We want one pin for six places in a mower's handlebar, 240 a year. In each place it stands between two 3 mm steel side plates whose inner faces must be 74.4 mm apart. An M10 screw from outside pulls each plate against the pin's end.

At one of the six places the pin is also the handlebar's pivot. There it turns in two 16 mm PTFE-lined bushes, held in turret cheeks whose outer faces are 36 mm from the middle. The loaded cheek is 6 mm thick and takes up to 7 kN when somebody leans on the grips.

Rain reaches all six, and nobody will grease them.

The pivot place sets the diameter and surface, and the other five follow, so that only one piece has to be made and stocked.

The pin is 15.95 mm in diameter, which leaves 0.05 mm in the bushes. It is 74.4 mm long, so its ends set the distance between the plates. Each end has an M10 thread, 18 mm deep, and about 26 mm in the middle stays solid.

The 7 kN acts 4.2 mm inside the plate's face, which makes 29 N m. With the thread taken out of the section the stress is 29,000 / 337 = 86 MPa, well below the yield point of stainless 304.

Stainless steel needs no coating, which would wear off in the bushes or change the fit. The pin is turned from bar with small chamfers and tapped at both ends.

CAD program (build123d, mm):

```python
"""Cross pin."""

from functools import cache
from build123d import *

PIN_L = 74.4
PITCH = {3: 0.5, 4: 0.7, 5: 0.8, 6: 1, 8: 1.25, 10: 1.5, 12: 1.75, 16: 2}
X, Y, Z = Vector(1, 0, 0), Vector(0, 1, 0), Vector(0, 0, 1)
CUT = Mode.SUBTRACT
LOW = (Align.CENTER, Align.CENTER, Align.MIN)


def at(x, y, z, way=Z, across=None):
    """A place whose own z points along way; a screw's head lies on that side."""
    way = Vector(way).normalized()
    if across is None:
        across = Y if abs(way.X) > 0.99 else X - way * way.X
    return Plane((x, y, z), x_dir=across, z_dir=way).location


def moved(places, dz):
    return [place * Pos(0, 0, dz) for place in places]


def rounds(places, d, z0, z1, mode=Mode.ADD):
    with Locations(*moved(places, min(z0, z1))):
        Cylinder(d / 2, abs(z1 - z0), align=LOW, mode=mode)


def holes(places, d, depth, start=-1):
    """Holes under places, down to depth."""
    rounds(places, d, -start, -depth, CUT)


def blind_threads(places, d, depth):
    """Tapped holes with the tap drill's run-out and point."""
    core, floor = d - PITCH[d], depth + 2.5 * PITCH[d]
    holes(places, d, depth)
    holes(places, core, floor)
    with Locations(*[place * Rot(180, 0, 0) for place in moved(places, -floor)]):
        Cone(core / 2, 0, 0.3 * core, align=LOW, mode=CUT)


def lathe(profile, mode=Mode.ADD):
    """Revolves (r, z) points about z; a third number is the radius of the arc that leads to its point."""
    with BuildSketch(Plane.XZ) as sketch:
        with BuildLine():
            for a, b in zip(profile, [*profile[1:], profile[0]]):
                if len(b) > 2:
                    RadiusArc(a[:2], b[:2], b[2])
                else:
                    Line(a[:2], b)
        make_face()
    revolve(sketch.sketch, Axis.Z, mode=mode)


def sleeve_profile(bore, d, z0, z1, c=0.5):
    outside = [(d / 2 - c, z0), (d / 2, z0 + c), (d / 2, z1 - c), (d / 2 - c, z1)]
    return outside + ([(bore / 2 + c, z1), (bore / 2, z1 - c), (bore / 2, z0 + c), (bore / 2 + c, z0)] if bore else [(0, z1), (0, z0)])


@cache
def make_cross_pin():
    with BuildPart() as pin:
        lathe(sleeve_profile(0, 15.95, 0, PIN_L))
        blind_threads([at(0, 0, 0, -Z), at(0, 0, PIN_L)], 10, 18)
    return pin.part


result = make_cross_pin()
```
